Design the piece that joins a motor shaft to a sliding brake disc. Heights count from the outer face of the shaft's bearing. The shaft is 24 mm in diameter, with an 8 x 7 mm key that stands 3 mm proud and runs from 1 to 33 mm, its ends round. The disc has 34 internal teeth of module 1.25 and 20° pressure angle; they lie between 6.5 and 18.5 mm, move down by 1.75 mm as the linings wear, and must slide freely. A shaft extension of 32 mm diameter presses on the outer end, at 26 mm. On the other side only the bearing's inner ring may be touched, and its seal starts at 33.6 mm diameter. The torque is 23 Nm at most. It must come off the shaft with a puller; the surroundings are damp. Yearly need: 3,000.

Torque comes in through the key, at 23 / 0.012 = 1,917 N. The key's straight part bears on 21 x 3 mm in the hub, so the pressure is 30 MPa, easy for C45. I turn the hub from bar, hob the teeth, broach the keyway through the open bore and zinc plate it.

A foot of 33 mm, 1 mm high, stands on the bearing's inner ring and keeps the teeth off the seal. The teeth then run 25 mm up to the end face, longer than the disc's travel needs. They are 0.2 mm thin at the pitch circle so that the disc slides, and the outer 4 mm are coned down to 40 mm to lead it on.

The keyway leaves nearly 4 mm of wall under the tooth roots. Two M4 holes on a 32 mm circle, set square to the keyway, take the puller.

The part in CadQuery (millimetres):

```python
"""Hub."""

from math import acos, cos, degrees, hypot, pi, radians, sin, tan
import cadquery as cq

edge = 0.5  # chamfer on turned edges
foot_d, foot_h = 33, 1  # the foot stands on the bearing's inner ring, clear of its seal
module, teeth, pressure_angle, backlash, teeth_h, lead_d, lead_h = 1.25, 34, 20, 0.2, 25, 40, 4
shaft_d, keyway_r = 24, 15.3  # for a motor shaft of 24 with a key to DIN 6885
key_w = 8
puller_r = 16
puller_angles = (90, 270)
puller_d = 4
puller_hole = 13
pitch_r, hub_h = module * teeth / 2, foot_h + teeth_h


def polar(r, angle):
    return r * cos(radians(angle)), r * sin(radians(angle))


def around(r, angles, z=0):
    return [(*polar(r, a), z) for a in angles]


def turned(points):
    """A solid of revolution with the outline (radius, z)."""
    return cq.Workplane("XZ").polyline(points).close().revolve(360, (0, 0), (0, 1))


def drilled(d, depth):
    """A blind hole that rises from z = 0 and ends in the point of a 140 degree drill."""
    return turned([(0, 0), (d / 2, 0), (d / 2, depth), (0, depth + d / 2 * tan(radians(20)))])


def flanks(root_r, tip_r, thicker, steps):
    """Points along the rising and the falling involute flank of every tooth."""
    base_r = pitch_r * cos(radians(pressure_angle))

    def involute(r):
        roll = acos(min(base_r / r, 1))
        return tan(roll) - roll

    radii = [root_r + (tip_r - root_r) * k / steps for k in range(steps + 1)]
    half = [(r, degrees((pi * module / 2 + thicker) / (2 * pitch_r) + involute(pitch_r) - involute(r))) for r in radii]
    return [[polar(r, 360 * k / teeth + side * a) for r, a in half[::-side]] for k in range(teeth) for side in (-1, 1)]


def toothed(root_r, tip_r, thicker, h):
    sides = flanks(root_r, tip_r, thicker, 2)
    outline = cq.Workplane("XY").moveTo(*sides[0][0])
    for side, following in zip(sides, sides[1:] + sides[:1]):
        outline = outline.threePointArc(side[1], side[2]).radiusArc(following[0], -hypot(*side[-1]))
    return outline.close().extrude(h)


hub_spline = (pitch_r - 1.25 * module, pitch_r + module, -backlash)

shaft, tip = shaft_d / 2, hub_spline[1]
part = (
    cq.Workplane("XY")
    .circle(foot_d / 2)
    .extrude(foot_h)
    .union(toothed(*hub_spline, teeth_h).translate((0, 0, foot_h)))
    .cut(turned([(lead_d / 2, hub_h), (2 * tip - lead_d / 2, hub_h - 2 * lead_h), (2 * tip, hub_h)]))
    .cut(turned([(0, 0), (shaft + edge, 0), (shaft, edge), (shaft, hub_h - edge), (shaft + edge, hub_h), (0, hub_h)]))
    .cut(cq.Workplane("XY").box(keyway_r, key_w, hub_h, centered=(False, True, False)))
)
puller = drilled(puller_d, puller_hole).rotate((0, 0, 0), (1, 0, 0), 180)
for point in around(puller_r, puller_angles, hub_h):
    part = part.cut(puller.translate(point))

result = part
```
